On top of a 63 g toy quadcopter, a lid closes the electronics bay and holds the soft foam body down on the frame. Taking the tops of the frame's four posts as datum, these are 3.7 mm in diameter at (±28, ±12.5) mm with pilot holes for 1.7 × 5 mm screws (heads 3.2 mm wide, 1.4 mm high), and the foam offers a seat 1.3 mm higher, in a recess of 65.2 × 32.8 mm with 3.1 mm corners and 5.8 mm holes round the posts. The lid must press 0.5 to 1 mm into that seat, stay within 4.7 mm above the posts, pass 2.4 GHz radio and bear upside-down landings from 1 m; we need 100,000 a year.

Radio has to pass, so the lid is plastic: PP, injection-moulded, parted at its rim. It measures 65 × 32.6 mm, which leaves 0.1 mm all round in the recess.

The rim sits 0.7 mm above the post tops, so tightening the screws presses it 0.6 mm into the foam. Walls are 0.75 mm, and the top is arched to a 70 mm radius, which stiffens it against a landing on its back. A panel raised 0.4 mm runs along the middle; its top stands 4.7 mm above the posts, right at the limit.

Each corner has a 3.6 mm screw well with a 0.75 mm floor. That leaves 5 − 0.75 = 4.25 mm of screw in the post and sinks the head about 1 mm below the surface. Under each well a tapered socket, 0.8 mm deep, slips over the post and locates the lid before the screws go in.

Solid corners outside the wells would put 32.5 − 28 − 1.8 = 2.7 mm of plastic between well and end face, and 16.3 − 12.5 − 1.8 = 2 mm between well and side face, against 0.75 mm elsewhere, which would leave sink marks. So each well widens from above into its corner, down to 0.75 mm over the rim, leaving walls of about 0.8 mm at the end and side faces and 1 mm toward the middle. Coring from above keeps a closed floor on the foam. The round 3.6 mm seat for the screw head lies 0.7 mm deeper.

The model, in build123d:

```python
"""Pod cover. Heights count from the floor under the standing aircraft; the post tops, the brief's datum, are at z = 35.3."""

from build123d import *

DETAIL_R = 0.5
COVER, COVER_R, COVER_WALL = (65, 32.6), 3, 0.75
COVER_TOP_Z, COVER_ARCH_R, COVER_RIM_Z = 39.6, 70, 36
PANEL, PANEL_RISE = (43.5, 13.5), 0.4
POST_X, POST_Y = 28, 12.5
WELL_D, WELL_BOSS_D, WELL_SOCKET = 3.6, 5.6, 0.8
CLEAR_D = 2
POST_D = 4
POST_Z = 35.3
ON, UNDER = (Align.CENTER, Align.CENTER, Align.MIN), (Align.CENTER, Align.CENTER, Align.MAX)


def four(x, y):
    return [(x, y), (-x, y), (-x, -y), (x, -y)]


def top_edges(part, faces):
    """The edges that border so many upward faces: 1 for the rim, 2 for creases."""
    edges = [e for f in part.faces() if f.normal_at().Z > 0.5 for e in f.edges()]
    return [e for e in part.edges() if edges.count(e) == faces]


def arched(plan, top_z, taper):
    """A block on the cover's rim level, its top arched across the body."""
    with BuildPart() as block:
        extrude(Pos(Z=COVER_RIM_Z) * plan, amount=6, taper=taper)
        with Locations((0, 0, top_z - COVER_ARCH_R)):
            Cylinder(COVER_ARCH_R, 2 * COVER[0], rotation=(0, 90, 0), mode=Mode.INTERSECT)
    return block.part


def rounded(length, width, radius):
    with BuildSketch() as plan:
        RectangleRounded(length, width, radius)
    return plan.sketch


def cover_room():
    return arched(rounded(COVER[0] - 2 * COVER_WALL, COVER[1] - 2 * COVER_WALL, COVER_R - COVER_WALL), COVER_TOP_Z - COVER_WALL, 1)


with BuildPart() as cover:
    add(arched(rounded(*COVER, COVER_R), COVER_TOP_Z, 1))
    fillet(top_edges(cover.part, 1), DETAIL_R)
    add(arched(rounded(*PANEL, 0.8), COVER_TOP_Z + PANEL_RISE, 2))
    add(cover_room(), mode=Mode.SUBTRACT)
    add(arched(rounded(PANEL[0] - 2 * COVER_WALL, PANEL[1] - 2 * COVER_WALL, 0.4), COVER_TOP_Z + PANEL_RISE - COVER_WALL, 2), mode=Mode.SUBTRACT)
    # Four screw wells, each with a socket for its post
    with BuildPart():
        with BuildSketch(Plane.XY.offset(POST_Z - WELL_SOCKET)), Locations(four(POST_X, POST_Y)):
            Circle(WELL_BOSS_D / 2)
        extrude(amount=COVER_RIM_Z - POST_Z + WELL_SOCKET)
        with BuildSketch(Plane.XY.offset(COVER_RIM_Z)):
            with Locations(four(POST_X + 2, POST_Y + 2)):
                RectangleRounded(WELL_BOSS_D + 4.2, WELL_BOSS_D + 4.2, WELL_BOSS_D / 2 + 0.1)
            RectangleRounded(COVER[0] - COVER_WALL, COVER[1] - COVER_WALL, COVER_R - COVER_WALL / 2, mode=Mode.INTERSECT)
        extrude(amount=4, taper=-1)
        with Locations((0, 0, COVER_TOP_Z - COVER_WALL / 2 - COVER_ARCH_R)):
            Cylinder(COVER_ARCH_R, 2 * COVER[0], rotation=(0, 90, 0), mode=Mode.INTERSECT)
    with BuildSketch(Plane.XY.offset(POST_Z + COVER_WALL)):
        with Locations(four(POST_X, POST_Y)):
            Circle(WELL_D / 2)
    extrude(amount=6, taper=-1, mode=Mode.SUBTRACT)
    # Each well widens into its corner, which would sink if it were solid. The outer walls have 0.1 more at their foot, for the draft
    with BuildSketch(Plane.XY.offset(COVER_RIM_Z + COVER_WALL)):
        with Locations(four(POST_X + 2, POST_Y + 2)):
            RectangleRounded(WELL_D + 4.2, WELL_D + 4.2, WELL_D / 2 + 0.1)
        RectangleRounded(COVER[0] - 2 * COVER_WALL - 0.2, COVER[1] - 2 * COVER_WALL - 0.2, COVER_R - COVER_WALL - 0.1, mode=Mode.INTERSECT)
    extrude(amount=4, taper=-1, mode=Mode.SUBTRACT)
    with Locations([(x, y, POST_Z) for x, y in four(POST_X, POST_Y)]):
        Cone(POST_D / 2 + 0.1, POST_D / 2 - 0.08, WELL_SOCKET, align=UNDER, mode=Mode.SUBTRACT)
        Cylinder(CLEAR_D / 2, COVER_WALL, align=ON, mode=Mode.SUBTRACT)

result = cover.part
```
